Five wires pass close to a spinning rotor in our joint actuator, and this part must keep them apart and end them in a plug. Heights are from the output face, angles from +x.

- Wires: three of 1.6 mm at 73, 79.5 and 86°, two of 0.6 mm at 89 and 90.3°. They rise at radius 46.2 from z = 11.1, bend inward at 5 mm radius and run at z = 25.6.
- Pins: at radius 30.8, three with 2.6 mm bases at 73, 81.5 and 90°, two with 1.5 mm bases at 96 and 100.7°; shoulders at z = 28.
- Rotor: radius 43.5 up to z = 21.5; z = 23.4 within radius 39; dome within radius 25.
- Housing wall: radius 47.7, up to z = 22.1.
- Rear plate: underside z = 26.4, in a pocket whose outer wall stands at radius 46.9 from z = 22.1 up, with a window 4.7 mm wide along the pins, to 107.5°.
- Board: underside z = 30.3, with a screw at 107.5°.

Up to 100 °C, 30 A peaks; 2,000 a year.

A curved trough with five pockets is slow to machine but simple to mould. PBT with 30 % glass stands the heat, insulates, and in its V0 grade does not feed a flame.

The trough is open outward and upward, so the wires are laid in while in full view; housing and rear plate then close it. Its wall is 0.8 mm. It passes 1.0 mm outside the rotor and 0.5 mm above it. The sides lean by 0.6° to leave the mould, and the bed follows the wires' bend.

The head is an arc 4.4 mm wide that rises through the plate's window with 0.15 mm of play. Each pin has its own pocket, open to the trough, so that its wire can be soldered on before it is set. The uneven pins and spacing let the board on only one way. At the end of the head a post reaches up to the board, with a 1.75 mm hole for the tapping screw that draws the plug home.

The part in CadQuery (millimetres):

```python
"""Lead duct."""

from math import cos, hypot, radians, sin, tan
import cadquery as cq

DRUM_D = 98
EDGE = 0.5
SLIP = 0.04
DISH_D = 52
BOARD_Z = 30.3
LEAD_D = 1.6
LEAD_BEND = 5
LEAD_PLAY = 0.1
LEAD_LOW_Z, LEAD_WALL_R, LEAD_HIGH_Z = 6.1, 46.2, 25.6
DUCT_WALL, DUCT_ROUND, DUCT_DRAFT, DUCT_R, DUCT_TOP = 0.8, 0.3, 0.6, 46.6, 26.3
DUCT_FOOT_Z, BED_Z = LEAD_LOW_Z + LEAD_BEND, LEAD_HIGH_Z - LEAD_D / 2 - LEAD_PLAY
DUCT_ANGLES, DUCT_KNEE_R, DUCT_FLARE_ANGLE = (69.5, 92.5), 40.8, 110  # its two sides, and where one flares toward the head
HEAD_R = 30.8
HEAD_W = 4.4
HEAD_TOP = 28
PHASE_PIN_ANGLES, SENSOR_PIN_ANGLES, DUCT_SCREW_ANGLE = (73, 81.5, 90), (96, 100.7), 107.5
PHASE_CONTACT, SENSOR_CONTACT = (2, 2.6, 1.7), (0.8, 1.5, 1)  # pin; its base, and its socket outside; slot of its lead
CONTACT_PLAY = 0.1
DUCT_PILOT_D = 1.75
DUCT_PILOT_Z = 24.7


def polar(r, angle):
    return r * cos(radians(angle)), r * sin(radians(angle))


DUCT_SCREW_SPOT = polar(HEAD_R, DUCT_SCREW_ANGLE)


def lean(height):
    return height * tan(radians(DUCT_DRAFT))


def head_outline(z):
    first, last = PHASE_PIN_ANGLES[0], DUCT_SCREW_ANGLE
    middle = (first + last) / 2
    inner_r, outer_r = HEAD_R - HEAD_W / 2, HEAD_R + HEAD_W / 2
    return (
        cq.Workplane("XY", origin=(0, 0, z))
        .moveTo(*polar(inner_r, first))
        .threePointArc(polar(inner_r, middle), polar(inner_r, last))
        .threePointArc(
            tuple(c + t for c, t in zip(polar(HEAD_R, last), polar(HEAD_W / 2, last + 90))),
            polar(outer_r, last),
        )
        .threePointArc(polar(outer_r, middle), polar(outer_r, first))
        .threePointArc(
            tuple(c + t for c, t in zip(polar(HEAD_R, first), polar(HEAD_W / 2, first - 90))),
            polar(inner_r, first),
        )
        .close()
    )


def duct_section(bed_r, outer_r, top):
    """What lies outside a bed that rises beside the rotor and bends in over it."""
    bend_r, bend_z = LEAD_WALL_R - LEAD_BEND, LEAD_HIGH_Z - LEAD_BEND
    across, up = polar(bed_r, 45)
    return (
        cq.Workplane("XZ")
        .moveTo(bend_r + bed_r, bend_z)
        .lineTo(bend_r + bed_r + lean(bend_z - DUCT_FOOT_Z), DUCT_FOOT_Z)
        .lineTo(outer_r + lean(top - DUCT_FOOT_Z), DUCT_FOOT_Z)
        .lineTo(outer_r, top)
        .lineTo(HEAD_R, top)
        .lineTo(HEAD_R, bend_z + bed_r)
        .lineTo(bend_r, bend_z + bed_r)
        .threePointArc((bend_r + across, bend_z + up), (bend_r + bed_r, bend_z))
        .close()
    )


def duct_plan(inset, z):
    first, last = DUCT_ANGLES
    corners = [
        polar(DISH_D / 2, first),
        polar(DRUM_D, first),
        polar(DRUM_D, last),
        polar(DUCT_KNEE_R, last),
        polar(HEAD_R + HEAD_W / 2, DUCT_FLARE_ANGLE),
        polar(DISH_D / 2, DUCT_FLARE_ANGLE),
    ]
    plan = cq.Wire.makePolygon([cq.Vector(x, y, z) for x, y in corners], close=True)
    return plan.offset2D(-inset, "intersection")[0] if inset else plan


def duct_solid(bed_r, outer_r, inset):
    sides = cq.Solid.makeLoft(
        [duct_plan(inset, DUCT_TOP), duct_plan(inset + lean(DUCT_TOP - DUCT_FOOT_Z), DUCT_FOOT_Z)],
        True,
    )
    return (
        duct_section(bed_r, outer_r, DUCT_TOP)
        .revolve(180, (0, 0, 0), (0, 1, 0))
        .intersect(cq.Workplane(obj=sides))
    )


def on_bed(edge):
    p = edge.positionAt(0.5)
    return (
        edge.geomType() != "CIRCLE"
        and DUCT_FOOT_Z + EDGE < p.z < BED_Z + EDGE
        and HEAD_R + EDGE < hypot(p.x, p.y) < LEAD_WALL_R
    )


def duct_trough():
    """The leads' room: the housing's wall and the rear plate shut it."""
    trough = duct_solid(BED_Z - LEAD_HIGH_Z + LEAD_BEND, DRUM_D / 2, DUCT_WALL)
    return trough.edges().filter(on_bed).fillet(DUCT_ROUND)


def pin_pocket(base, slot):
    reach, depth = HEAD_W / 2 + LEAD_PLAY, HEAD_TOP - BED_Z
    return (
        cq.Workplane("XY", origin=(HEAD_R, 0, BED_Z))
        .circle((base + CONTACT_PLAY) / 2)
        .extrude(depth)
        .union(
            cq.Workplane("XY", origin=(HEAD_R + reach / 2, 0, BED_Z))
            .rect(reach, slot)
            .extrude(depth)
        )
    )


duct = (
    duct_solid(BED_Z - LEAD_HIGH_Z + LEAD_BEND - DUCT_WALL, DUCT_R, 0)
    .cut(duct_trough())
    .union(head_outline(BED_Z - DUCT_WALL).extrude(HEAD_TOP - BED_Z + DUCT_WALL))
)

screw_post = cq.Solid.makeCone(
    HEAD_W / 2, HEAD_W / 2 - SLIP, BOARD_Z - HEAD_TOP, pnt=cq.Vector(*DUCT_SCREW_SPOT, HEAD_TOP)
)
pilot = (
    cq.Workplane("XY", origin=(*DUCT_SCREW_SPOT, DUCT_PILOT_Z))
    .circle(DUCT_PILOT_D / 2)
    .extrude(BOARD_Z - DUCT_PILOT_Z)
)
duct = duct.union(cq.Workplane(obj=screw_post)).cut(pilot)

# a pocket for each pin, open to the trough
for (_, base, slot), angles in ((PHASE_CONTACT, PHASE_PIN_ANGLES), (SENSOR_CONTACT, SENSOR_PIN_ANGLES)):
    for a in angles:
        duct = duct.cut(pin_pocket(base, slot).rotate((0, 0, 0), (0, 0, 1), a))

result = duct
```
